The floor of a wall-type control cabinet, through which all its cables leave. It closes the bottom of a folded steel shell and becomes one piece with it.

Datum is the middle of the back edge; x to the right, y toward the door.
- The shell is 600 mm wide and 250 mm deep outside, of 1.2 mm mild steel, with an outside bend radius of 2.4 mm. At the front it has lips turned inward by 15 mm.
- M20 glands for motor cables at y = 175: x = 220, 180, 140, 100, 60, 20 and −60.
- M20 glands for the other cables at y = 60: x = 200, 160, −60, −100 and −140. A socket with an M20 thread at x = 20.
- An M6 earth stud, pressed in, at (250, 110).

Cables load it, and its front 25 mm rests on a rail of the cabinet's stand, which bears part of the cabinet's weight. The door's seal frame joins on at the front, so that edge must be stiff and closed. Indoors; ten a year.

Since the floor is welded to a 1.2 mm mild steel shell, it is 1.2 mm DC01 too: equal sheets melt evenly under TIG. The whole cabinet is powder coated afterwards, which protects the seams as well. The earth stud and the sheet round it, 15 mm across on the inside, are masked for this, since a coat there would insulate the earth wires.

The plate covers the shell's 600 × 250 mm outline, but for a notch 15.2 mm wide and 2.4 mm deep at each front corner, so the weld runs along an outside edge. It must also fill the notches, where a slit 1.2 mm wide would else stay open behind each lip. Its two back corners are rounded 2.4 mm to follow the shell's bends.

At the front, one flange is folded up 15 mm. It is 569.6 mm long and stands between the shell's lips with 0.2 mm at each end. It stiffens the free edge and completes the flat frame round the door opening.

Thirteen holes of 20.5 mm take the M20 glands and the socket, with lock nuts inside. At 40 mm pitch, 19.5 mm of sheet is left between them. The earth stud has a 6 mm hole. Laser and one bend make it without tooling.

The model, in OpenSCAD:

```openscad
// Cabinet floor.

$fn = 96;
eps = 0.1;

CASE_WIDTH = 600;
CASE_DEPTH = 250;
CASE_SHEET = 1.2;
BACKPLATE = 5;
STANDOFF = 20;
MOTOR_GLANDS = [-220, -180, -140, -100, -60, -20, 60];
MOTOR_GLAND_DEPTH = 150;
FIELD_GLANDS = [-200, -160, 60, 100, 140];
FIELD_GLAND_DEPTH = 35;
FLOOR_STUD_AT = [250, 110];
LINE_SOCKET = -20;

function arc(centre, r, from, to, steps = $fn / 4) =
    [for (i = [0:steps])
        let (a = from + (to - from) * i / steps)
        centre + r * [cos(a), sin(a)]];

module through(points, thickness, d) {
    for (p = points)
        translate([p[0], p[1], -eps])
            cylinder(d = d, h = thickness + 2 * eps);
}

CASE_HALF = CASE_WIDTH / 2;
CASE_LIP = 15;
LID_FLANGE_HALF = CASE_HALF - CASE_LIP - 0.2;
bend = 2 * CASE_SHEET;

// Section of the flange, with a square bend at an inside radius of one thickness.
module folded() {
    centre = [CASE_DEPTH - bend, bend];
    polygon(concat(
        [[CASE_DEPTH / 2, 0]],
        arc(centre, bend, -90, 0),
        [[CASE_DEPTH, CASE_LIP], [CASE_DEPTH - CASE_SHEET, CASE_LIP]],
        arc(centre, bend - CASE_SHEET, 0, -90),
        [[CASE_DEPTH / 2, CASE_SHEET]]
    ));
}

// Lies on its outer face. Its flange stands between the shell's lips.
module cabinet_roof() {
    linear_extrude(CASE_SHEET)
        hull() {
            for (side = [-1, 1])
                translate([side * (CASE_HALF - bend), bend])
                    circle(r = bend);
            translate([-CASE_HALF, bend])
                square([CASE_WIDTH, CASE_DEPTH - 2 * bend]);
        }
    rotate([90, 0, 90])
        linear_extrude(2 * LID_FLANGE_HALF, center = true)
            folded();
}

BOARD_FACE = STANDOFF + BACKPLATE;
GLANDS = concat(
    [for (u = MOTOR_GLANDS) [-u, BOARD_FACE + MOTOR_GLAND_DEPTH]],
    [for (u = FIELD_GLANDS) [-u, BOARD_FACE + FIELD_GLAND_DEPTH]]
);
LINE_SOCKET_AT = [-LINE_SOCKET, BOARD_FACE + FIELD_GLAND_DEPTH];

difference() {
    cabinet_roof();
    through(concat(GLANDS, [LINE_SOCKET_AT]), CASE_SHEET, 20.5);  // M20 glands
    through([FLOOR_STUD_AT], CASE_SHEET, 6);  // M6 earth stud
}
```
